Please draw the bearing piece for the axles of a small toy car. Four identical ones hang under the deck, near its corners.

Take the middle of the deck's underside as datum, x forward, y outward, z down. The deck's edge is at y 37.5. Screw positions are at y 35, in pairs 5 mm apart, centred on x 40 and x -40, for 2.2 mm tapping screws. The axles are plain 2 mm steel rods that turn at up to 2,600 rpm, oiled, at z 4.7 in front and z 7.9 at the rear, on the same x centres.

Outside each piece a loose sleeve, 4 mm across and 8 mm long, fills the space to the wheel hub at y 39.5, and needs 0.5 mm of play. Inboard, keep outside y 24. The floor is 13.5 mm below the axle. Each bears up to 2 N. We need 200,000 a year.

The load is only 2 N, which on a 2 mm rod in 0.8 mm sheet is 1.25 MPa, so the steel can be the bearing itself. Half-hard stainless 304 strip, blanked and bent in a progressive die, suits the number.

The ear's outer face is at y 31, which leaves 8.5 mm for the 8 mm sleeve. The ear has two 2.2 mm holes, at 4.7 and 7.9 mm, so one piece serves front and rear. The upper hole's edge stays 1.6 mm from the bend, two thicknesses, so bending does not pull it oval. Between the holes 1 mm of metal remains.

The ear is 10.2 mm deep and tapers from the foot's full 10 mm to a rounded tip. On the front axle it ends 8 mm above the floor. The foot, 7.3 mm wide, ends at the deck's edge and has two 2.3 mm screw holes 5 mm apart.

CAD program (CadQuery, mm):

```python
"""Axle bracket. Its origin is on the ear's inner face, at x 40 or -40, y 30.2, z 0 from the brief's datum; the axes point the same way."""

import cadquery as cq

PITCH = 5
CLEAR_D = 2.3  # a screw passes
SIDES = (-1, 1)  # back, forward
DECK_W = 75
EDGE_Y = DECK_W / 2 - PITCH / 2
SHEET_T, BEND_R = 0.8, 1.2  # half-hard strip, and the inner radius of its bend
HEEL = BEND_R + SHEET_T
EAR_Y, EAR_HOLES = 30.2, (4.7, 7.9)  # inner face, holes below the deck; all holes keep two thicknesses from the bend
EAR_H, EAR_TIP_W, EAR_R, EAR_HOLE_D = 10.2, 3.4, 2, 2.2  # the ear widens to the foot's whole length
BRACKET_L, BRACKET_W, BRACKET_R = 10, DECK_W / 2 - EAR_Y, 0.8
BRACKET_HOLE = EDGE_Y - EAR_Y


def both(values):
    return [side * v for side in SIDES for v in values]


def angle_strip(width, foot, height):
    """A bent strip: the foot lies on z = 0 toward +y, the leg's back is y = 0."""
    return (
        cq.Workplane("YZ")
        .moveTo(HEEL, 0)
        .lineTo(foot, 0)
        .lineTo(foot, SHEET_T)
        .lineTo(HEEL, SHEET_T)
        .tangentArcPoint((SHEET_T, HEEL), relative=False)
        .lineTo(SHEET_T, height)
        .lineTo(0, height)
        .lineTo(0, HEEL)
        .tangentArcPoint((HEEL, 0), relative=False)
        .close()
        .extrude(width / 2, both=True)
    )


half = [(BRACKET_L / 2, 0), (BRACKET_L / 2, HEEL), (EAR_TIP_W / 2, EAR_H)]
ear = (
    cq.Workplane("XZ")
    .polyline(half + [(-x, z) for x, z in half[::-1]])
    .close()
    .extrude(BRACKET_W, both=True)
    .edges("|Y and >Z")
    .fillet(EAR_R)
)
bracket = (
    angle_strip(BRACKET_L, BRACKET_W, EAR_H)
    .edges("|Z and >Y")
    .fillet(BRACKET_R)
    .intersect(ear)
    .copyWorkplane(cq.Workplane("XZ"))
    .pushPoints([(0, z) for z in EAR_HOLES])
    .hole(EAR_HOLE_D)
    .copyWorkplane(cq.Workplane("XY", origin=(0, 0, SHEET_T)))
    .pushPoints([(x, BRACKET_HOLE) for x in both([PITCH / 2])])
    .hole(CLEAR_D)
)

result = bracket
```
